This is the three-legged part of a transformer core. A wound coil drops over its middle leg and a straight yoke closes it. Datum: the middle leg's centre line and the joint plane with the yoke.

1. The coil former has a bore of 50.35 x 66.95 mm at its narrowest. It is 74 mm long and its flanges are 98.4 mm wide. A 0.25 mm film must stand between flange and outer leg on each side.
2. The yoke is 150 mm long, 25 mm high and 66.6 mm deep. It is welded on at its two ends, and nothing may stand proud there.
3. A support seat 141 mm wide is welded underneath, at both ends.
4. The coil works at 1 V a turn, 50 Hz. Peak flux density: at most 1.45 T.
5. Make 20,000 a year, with low loss.

Alternating flux calls for thin insulated sheet, so I stamp 0.5 mm electrical steel and interlock about 128 sheets in the die to a 66.6 mm stack, of which 64 mm is steel and the rest coating and gaps. The middle leg is 50 mm wide, which leaves 0.35 mm of play in the bore. With about 32 cm² of net steel, 1/(4.44 x 50 x 0.0032) gives 1.4 T.

The flux divides, so the outer legs and the back need only half the width, 25 mm. The windows are 25 x 75 mm: 1 mm longer than the former and 0.8 mm wider than its flange on each side, enough for the film. Two E sheets stamped face to face also yield two 25 x 150 mm yoke sheets from their windows.

At the joint, the end faces are shaped for a weld bead fused within the outline. The two lower corners have 2.5 mm chamfers, which leaves flat steel beyond the seat for its welds. There is a 7.8 mm hole in each lower corner.

CAD program (CadQuery, mm):

```python
"""E stack."""

import cadquery as cq

LEG = 25
STACK = 66.6
CORE_HOLE = 7.8
CORE_W, E_H, WINDOW_H = 6 * LEG, 4 * LEG, 3 * LEG
BEAD_W, BEAD_H, BEAD_TOE, CORE_CHAMFER = 6, 0.6, 0.7, 2.5

bead_x = CORE_W / 2 - BEAD_H
hole_x = (CORE_W - LEG) / 2

sheet = (
    cq.Sketch()
    .push([(0, -E_H / 2)])
    .rect(CORE_W, E_H)
    .reset()
    .vertices("<Y")
    .chamfer(CORE_CHAMFER)
    .reset()
    .push([(-CORE_W / 2, 0), (CORE_W / 2, 0)])
    .ellipse(BEAD_H, BEAD_W / 2 + BEAD_TOE, mode="s")
    .reset()
    .push([(-bead_x, 0), (bead_x, 0)])
    .ellipse(BEAD_H, BEAD_W / 2)  # the weld bead, fused without filler within the sheets' outline
    .reset()
    .push([(0, E_H / 2)])
    .rect(CORE_W, E_H, mode="s")
    .reset()
    .push([(-1.5 * LEG, -WINDOW_H / 2), (1.5 * LEG, -WINDOW_H / 2)])
    .rect(LEG, WINDOW_H, mode="s")
    .reset()
    .push([(-hole_x, LEG / 2 - E_H), (hole_x, LEG / 2 - E_H)])
    .circle(CORE_HOLE / 2, mode="s")
    .reset()
    .clean()
)

# the sheets are drawn as one block
result = cq.Workplane("XZ").placeSketch(sheet).extrude(STACK / 2, both=True)
```
